- Carries gas from a pilot valve to a pilot burner in a griddle: 0.25 kW, at 1.0 kPa.
- Datum: floor of the valve's socket, on its axis; y rearward, z up.
- Valve: compression fitting for 3/16 inch (4.76 mm) tube. Its nut ends at y = 10 and must slide back about 8 mm to free the sleeve.
- Pilot burner: socket for the same tube, on a parallel axis at x = -20.5, z = 28. Its mouth is at y = 75, its floor at y = 84, and it is crimped on.
- Heat: close to the burner's heat wall.
- Quantity: 4,000 a year.

Both fittings set the outside diameter, so what remains is the material, the wall and the path. I choose stainless 304 with a 0.7 mm wall: it stands the heat and holds its shape under the sleeve and the crimp. The 3.36 mm bore is ample, since 0.25 kW is only 6.6 cm³/s and flows at 0.75 m/s.

The two sockets face each other on parallel axes, so two equal bends and one slanting middle piece join them. The corners lie at y = 23 and y = 61, and each bend turns 42° at a 12 mm radius, about 2.5 diameters.

That leaves 18 mm straight at each end. At the valve, 8 mm of it lies behind the nut, so the nut can slide back. At the burner, 9 mm enters the socket and as much again stays straight outside it for the crimping tool.

The part in CadQuery (millimetres):

```python
"""Pilot tube. The brief's datum, the floor of the valve's socket, lies at (83, 65, 177) here."""

from math import atan2, cos, hypot, sin, tan
import cadquery as cq

KNOB_X = (-192, 67)
PIPE_Y = 55
SPAN = -KNOB_X[0] - KNOB_X[1]  # between the two legs of the U-shaped main burner; the pilot burner sits midway
PILOT_DX = 83
PILOT_Z = 177
SOCKET_Z = -10
PILOT_D, PILOT_WALL, PILOT_BEND, JOG_Y, PILOT_END = 4.76, 0.7, 12, (88, 126), 149  # 3/16 inch tube
HEAD_Z = 205

# The whole path lies in one slanted plane: local x runs along Y, local y along the jog
dx, dz = SPAN / 2 - PILOT_DX, HEAD_Z - PILOT_Z
jog = hypot(dx, dz)
turn = atan2(jog, JOG_Y[1] - JOG_Y[0])
setback = PILOT_BEND * tan(turn / 2)
along, across = setback * cos(turn), setback * sin(turn)

path = (
    cq.Workplane(cq.Plane(origin=(PILOT_DX, 0, PILOT_Z), xDir=(0, 1, 0), normal=(dz, 0, -dx)))
    .moveTo(PIPE_Y - SOCKET_Z, 0)
    .lineTo(JOG_Y[0] - setback, 0)
    .tangentArcPoint((JOG_Y[0] + along, across), relative=False)
    .lineTo(JOG_Y[1] - along, jog - across)
    .tangentArcPoint((JOG_Y[1] + setback, jog), relative=False)
    .lineTo(PILOT_END, jog)
    .wire()
)

result = (
    cq.Workplane("XZ", origin=(PILOT_DX, PIPE_Y - SOCKET_Z, PILOT_Z))
    .circle(PILOT_D / 2)
    .circle(PILOT_D / 2 - PILOT_WALL)
    .sweep(path)
)
```
